A racing drone flies 45 to 52 degrees nose-down, and its video antenna should then stand nearly upright. Design the piece that carries it at the tail.

Datum: midway between the two rear posts, on the plate they stand on; x forward.
- Posts: 5 mm in diameter, at y = ±11.2. A top plate closes them at z = 23. In the middle its rear edge is about level with the posts, so the antenna can pass behind it.
- A cable tie on the left post reaches z = 15.4; stay above it.
- Antenna: 3 g, with a spigot 4 mm in diameter and 4.8 mm long under a 5.8 mm stem. A thin coax leaves the spigot's end.

In a crash the antenna must give way and come back. Yearly need: 3,000.

The antenna leans back 45 degrees, which puts it within 7 degrees of upright over the whole range of flight.

Giving way and coming back means a soft part, so it is moulded in TPU. That also removes the need for screws. Two sleeves with 4.8 mm bores grip the 5 mm posts, and the 4 mm spigot pushes into a 3.6 mm seat as deep as it is long.

The sleeves run from z = 16.3 up to the top plate, clear of the cable tie and trapped once the plate is on. A bar of 3.8 x 2.9 mm sweeps back from both to the middle and is slim enough to twist in a crash.

There a 6.4 mm boss leaves 1.4 mm of wall round the seat, with a thicker collar where it joins the bar. A 2.5 mm hole lets the coax out below.

CAD program (build123d, mm):

```python
"""Antenna holder, in the frame's coordinates: the brief's datum lies at (-24.7, 0, 11)."""

from math import cos, radians, sin
from build123d import *

PAD_T, PLATE_T, ARM_T, BAY = 2, 2, 5, 23
Z_BOTTOM = PAD_T
Z_ARM = Z_BOTTOM + PLATE_T
Z_MIDDLE = Z_ARM + ARM_T
Z_BAY = Z_MIDDLE + PLATE_T
Z_TOP = Z_BAY + BAY
POST_X = 24.7
POST_Y = 11.2
POST_D = 5
GRIP = 0.2  # soft sleeves are so much tighter than what they are pushed on
ANTENNA_FOOT, ANTENNA_LEAN = (-27.2, 0, 28), 45
SPIGOT_D, SPIGOT_L, COAX_HOLE = 4, 4.8, 2.5
HOLDER_Z, HOLDER_SLEEVE_D = 27.3, 7
BOSS_FROM, BOSS_STEP, BOSS_TO = 2.6, 6.8, 8.5  # along the antenna: a collar, and a short boss on it
BOSS_D, BOSS_COLLAR_D, BOSS_COLLAR_OFF = 6.4, 7.8, 0.4  # the collar stands out most on the side of the bar
HOLDER_BAR = [(-26, POST_Y, HOLDER_Z), (-30.7, 2, HOLDER_Z - 0.8)]  # the middle of its underside: it sweeps back and down from each sleeve
HOLDER_BAR_W, HOLDER_BAR_T = 3.8, 2.9
UP = (Align.CENTER, Align.CENTER, Align.MIN)
ANTENNA_PLANE = Plane(ANTENNA_FOOT, x_dir=(0, 1, 0), z_dir=(-sin(radians(ANTENNA_LEAN)), 0, cos(radians(ANTENNA_LEAN))))


def holder_bore():
    """The antenna's seat, and the hole for its coax."""
    with BuildPart() as bore:
        with Locations(ANTENNA_PLANE.offset(BOSS_TO - SPIGOT_L)):
            Cylinder((SPIGOT_D - 2 * GRIP) / 2, SPIGOT_L, align=UP)
            Cylinder(COAX_HOLE / 2, 2 * SPIGOT_L)
    return bore.part


def holder_body():
    with BuildPart() as holder:
        with Locations((-POST_X, POST_Y, HOLDER_Z), (-POST_X, -POST_Y, HOLDER_Z)):
            Cone(HOLDER_SLEEVE_D / 2 + 0.05, HOLDER_SLEEVE_D / 2 - 0.05, Z_TOP - HOLDER_Z, align=UP)
        for x, y, z in HOLDER_BAR + [(x, -y, z) for x, y, z in reversed(HOLDER_BAR)]:
            with BuildSketch(Plane.XZ.offset(y)), Locations((x, z + HOLDER_BAR_T / 2)):
                Rectangle(HOLDER_BAR_W, HOLDER_BAR_T)
        loft(ruled=True)
        with Locations(ANTENNA_PLANE.offset(BOSS_FROM)):
            Cylinder(BOSS_D / 2, BOSS_TO - BOSS_FROM, align=UP)
            with Locations((0, BOSS_COLLAR_OFF)):
                Cylinder(BOSS_COLLAR_D / 2, BOSS_STEP - BOSS_FROM, align=UP)
        with Locations((-POST_X, POST_Y), (-POST_X, -POST_Y)):
            Hole((POST_D - GRIP) / 2, 2 * Z_TOP)
    return holder.part


with BuildPart() as holder:
    add(holder_body())
    add(holder_bore(), mode=Mode.SUBTRACT)

result = holder.part
```
